A sliding fork pushes the idler of a crawler track forward. You have one of its two identical legs.

Take the idler's axis as datum. The leg's inner face lies 45 mm from the track's middle, and the frame's wall at 58.65. Above and below, the leg runs between square rails that leave 57.2 mm, centred on the axis. It slides up to 38 mm for tensioning, from 12 forward of its normal place to 26 back for fitting the track, and 20 mm back for recoil. Behind it turns a roller of 116 mm diameter, whose axis lies 222 behind the idler's normal place and 52 below; its rims stand 40 to 55 mm from the track's middle.

A crosshead, 19 thick and 56 high at its ends, stands between the two legs and is welded to them; its rear face is 136 behind the axis. At the axis, an M12 screw from outside draws the capped end of the wheel's axle against the inner face. The wall guides the leg sideways, so nothing may stand out from the leg's outer face.

The track pushes back with up to 10.4 kN on the two legs together. Mud gets in. 100 a year.

S355 plate of 12.7 mm fills the 13.65 mm beside the wall and leaves 0.95 of play. The leg is 56 high, so it has 1.2 mm between the rails in all: loose enough to slide with paint and mud on it.

From its normal place the fork can go 33 mm back before the crosshead's square lower edge strikes the roller, 1 mm before the leg's rounded corner would, so the 20 mm of recoil are free there. With the idler drawn back 26, only 7 are left, 13 too few. That setting is for fitting the track only: before the crawler drives, the idler must be screwed forward to within 10 mm of its normal place.

Strength is no issue. Half of 10.4 kN on 56 × 12.7 mm is 7 MPa, and as it pushes on the inner face, bending adds up to 22. The thickness is there for the screw: an M12 countersunk head disappears in a 27 mm countersink, and plate still remains beneath it. A standing head would scrape along the wall.

The blank is laser-cut, 164 long, then drilled and countersunk. It ends flush with the crosshead's rear face, so the weld gets the crosshead's full 19 mm. The front corners are rounded to 8 mm and the rear ones to 3. Both faces of the blank are alike before countersinking, so one cut part serves all four places.

CAD program (CadQuery, mm):

```python
"""Fork leg."""

import cadquery as cq

T13 = 12.7
CLEAR = {5: 5.5, 6: 6.6, 8: 9, 10: 11, 12: 13, 16: 17, 20: 21}
LINK_PITCH = 60
LINKS = 37
TEETH = 13
AXLE_Z = 145
WHEELBASE = (LINKS - TEETH) * LINK_PITCH // 2
IDLER = (-WHEELBASE, AXLE_Z)
FORK_H = 56
FORK_END = -584
FORK_SINK = 27

end, h = FORK_END - IDLER[0], FORK_H / 2
leg = (
    cq.Workplane("XY")
    .moveTo((end - h) / 2, 0)
    .rect(end + h, FORK_H)
    .extrude(T13)
    .edges("|Z and <X")
    .fillet(8)
    .edges("|Z and >X")
    .fillet(3)
    .faces(">Z")
    .workplane(origin=(0, 0, 0))
    .cskHole(CLEAR[12], FORK_SINK, 90)
)

result = leg
```
